- Closes each end of a knee axle and keeps the axle from creeping sideways out of the frame.
- Datum: the floor of a round recess in the frame's anodised aluminium ear, 15 mm across and 2.5 mm deep. The cap may not stand out of it, because trousers rub there.
- The ear's hole under that floor is serrated, between 12.2 and 14 mm.
- The axle's end lies 0.1 mm below the floor. It is tapped M8 x 1, 13 mm deep.
- A self-adhesive disc, 9.5 mm across and 0.5 mm thick, must finish flush over whatever the key uses.
- Tightened to 1 Nm; it must not work loose over three million steps.
- Sweat and rain. 4,000 a year, two per knee.

The cap carries little, so aluminium 7075 is enough, turned from bar and anodised like the ear round it.

The head is 14.9 mm across and 2.5 mm thick, which fills the recess flush. It lands on the ends of the ear's teeth, because the axle stops 0.1 mm short, and so it holds the axle without pressing on it. The M8 x 1 shank reaches 11 mm under the head, inside the 13 mm of thread. A relief of 6.6 mm over the first 2 mm lets the head seat fully.

A 4 mm hole runs right through and gives the broach's chips a way out. The 4 mm hexagon reaches 4 mm below the outer face, which leaves 1 mm of wall beside its corners at the relief, ample for 1 Nm. A recess of 9.7 by 0.5 mm takes the disc. Thread lock keeps the cap set.

CAD program (build123d, mm):

```python
"""Axle cap. Origin under the head."""

from build123d import *

LEAD = 0.3  # lead-in of bores and shafts
THREAD_LEAD, THREAD_RELIEF = 0.7, 1.4  # a thread's chamfer, and what its relief takes off the diameter, in pitches
AXLE_THREAD = 8
AXLE_PITCH = 1
CAP_D = 15
CAP_THICK, CAP_SHANK, CAP_KEY = 2.5, 11, 4  # set at 1 Nm with thread lock
COVER_D, COVER_THICK, COVER_PLAY = 9.5, 0.5, 0.2  # the self-adhesive discs over the hexagon sockets
BOTTOM = (Align.CENTER, Align.CENTER, Align.MIN)
TOP = (Align.CENTER, Align.CENTER, Align.MAX)
CAP_HEAD, CAP_NECK = CAP_D - 0.1, 2 * AXLE_PITCH


def stepped(steps, lead=LEAD, above=0):
    """The room of a stepped hole that goes down from z = 0, with a lead-in; above: how far it also clears what stands over its mouth."""
    with BuildPart() as room:
        for diameter, depth in steps:
            with Locations((0, 0, above)):
                Cylinder(diameter / 2, depth + above, align=TOP)
        if lead:
            Cone(steps[0][0] / 2, steps[0][0] / 2 + lead, lead, align=TOP)
    return room.part


def ring(bore, outside, length, lead=0):
    """A plain ring standing on z = 0."""
    with BuildPart() as part:
        Cylinder(outside / 2, length, align=BOTTOM)
        if bore:
            Hole(bore / 2)
        if lead:
            chamfer(part.edges().filter_by(GeomType.CIRCLE), lead)
    return part.part


with BuildPart() as cap:
    add(ring(0, CAP_HEAD, CAP_THICK, LEAD))
    Cylinder(AXLE_THREAD / 2, CAP_SHANK, align=TOP)
    chamfer(cap.faces().sort_by(Axis.Z)[0].edges(), THREAD_LEAD * AXLE_PITCH)
    with Locations((0, 0, -CAP_NECK)):  # thread relief
        add(ring(AXLE_THREAD - THREAD_RELIEF * AXLE_PITCH, CAP_D, CAP_NECK), mode=Mode.SUBTRACT)
    with Locations((0, 0, CAP_THICK)):
        add(stepped([(COVER_D + COVER_PLAY, COVER_THICK), (CAP_KEY, CAP_THICK + CAP_SHANK)], 0), mode=Mode.SUBTRACT)
    with BuildSketch(Plane.XY.offset(CAP_THICK)):
        RegularPolygon(CAP_KEY / 2, 6, major_radius=False)
    extrude(amount=-CAP_KEY, mode=Mode.SUBTRACT)

result = cap.part
```
